In a robot's lift, a motor crank pulls a lever through this rod; each stroke is half a turn of the crank. The two pins are 95 mm apart, and each carries a spherical plain bearing, 35 mm in outside diameter, with a shell 12 mm wide and a ball 20 mm wide. Measured from the bearings' mid-plane, the faces of crank and lever lie 10 mm to one side, and the 27 mm heads of the pins begin 12 mm to the other. The rod is always in tension, at up to 6.9 kN, and neither bearing may creep out of its seat. It runs dry and indoors. We build 1,500 lifts a year, with one rod each.

A straight pull of 6.9 kN needs little steel: the 22 x 19.05 mm bar sees about 16.5 MPa on average, and 22 MPa at its face toward the crank, since the bearings' mid-plane lies 1.1 mm off the bar's own. The eyes decide the thickness, since each has to lock its bearing in place.

Each seat, 34.98 mm for a light press, is bored from one face against a shoulder 2.45 mm thick. A retaining ring in a 37 mm groove shuts it, with a 3 mm land outside. These add up to 19.05 mm, a stock plate. On one side the rod clears crank and lever by 1.55 mm, on the other it clears the pin heads by 1.4 mm.

Eyes of 50 mm leave 6.5 mm of wall at the groove, and a cut through the eye carries about 24 MPa on average. The S355 blank is laser-cut. Both seats are bored and grooved in one set-up, which fixes the 95 mm and keeps the two bearings in one plane. Rounds of 12 mm lead the bar into the eyes.

The model, in build123d:

```python
"""Connecting rod. Each bearing is pressed in against a shoulder and shut in by a retaining ring.
z = 0 is the face toward crank and lever; the bearings' mid-plane is z = 8.45, and the rings lie on the side of the pin heads."""

import math
from build123d import *

def tan(angle):
    return math.tan(math.radians(angle))


T13 = 12.7
T19 = 19.05
LEAD_IN = 0.5
ROD = 95
SPHERICAL, SPHERICAL_SEAT, SPHERICAL_SHOULDER = (20, 35, 20, 12), 34.98, 31  # ISO 12240-1 series W: bore, outside, widths; its seat is M7
CLIP_GROOVE = (37, 1.6)
CLIP_LAND = 3
SEAT_DEPTH = CLIP_LAND + CLIP_GROOVE[1] + SPHERICAL[3]


def outline(points, radius=0, grow=0):
    """A face with these corners, rounded and grown."""
    with BuildSketch() as face:
        with BuildLine():
            Polyline(points, close=True)
        make_face()
        if grow:
            offset(amount=grow, kind=Kind.INTERSECTION)
        if radius:
            fillet(face.vertices(), radius)
    shape = face.sketch.face()
    return shape if shape.normal_at().Z > 0 else -shape


def peg(plane, at, d, depth, taper=0):
    """A round plug on a plane, narrowing by its draft."""
    start = Plane(plane.from_local_coords(at), z_dir=plane.z_dir)
    if taper:
        return Solid.make_cone(d / 2, d / 2 - depth * tan(taper), depth, start)
    return Solid.make_cylinder(d / 2, depth, start)


def level(z):
    return Plane.XY.offset(z)


def cut(*tools):
    add(list(tools), mode=Mode.SUBTRACT)


def drilled(plane, points, d, depth):
    """Holes into the face that the plane lies on."""
    cut(*[peg(plane.offset(-depth), p, d, depth + 0.5) for p in points])


def turned(profile):
    """A solid of revolution about Z, from (radius, z) corners."""
    with BuildPart() as solid:
        revolve(Plane.XZ * outline(profile), Axis.Z)
    return solid.part


def sunk(plane, points, profile):
    """A turned hollow at each point, its z = 0 on the plane."""
    tool = turned(profile)
    cut(*[plane.location * Pos(*p) * tool for p in points])


def seat(plane, points, d, depth):
    """Bores of the given depth, with a lead-in on the plane's side."""
    r = d / 2
    sunk(plane, points, [(0, 0.5), (r + 0.5 + LEAD_IN, 0.5), (r, -LEAD_IN), (r, -depth), (0, -depth)])


def two_eyes(length, eye, width, bore, t=T13, deep=T13):
    with BuildPart() as link:
        with BuildSketch() as shape:
            with Locations((0, 0), (length, 0)):
                Circle(eye)
            Rectangle(length, width, align=(Align.MIN, Align.CENTER))
            fillet([v for v in shape.vertices() if abs(abs(v.Y) - width / 2) < 0.01], 12)
        extrude(amount=t)
        seat(level(t), [(0, 0), (length, 0)], bore, deep)
    return link.part


eyes = [(0, 0), (ROD, 0)]
with BuildPart() as rod:
    add(two_eyes(ROD, 25, 22, SPHERICAL_SEAT, T19, SEAT_DEPTH))
    drilled(level(T19), eyes, SPHERICAL_SHOULDER, T19)
    cut(*[peg(level(T19 - CLIP_LAND - CLIP_GROOVE[1]), at, *CLIP_GROOVE) for at in eyes])

result = rod.part
```
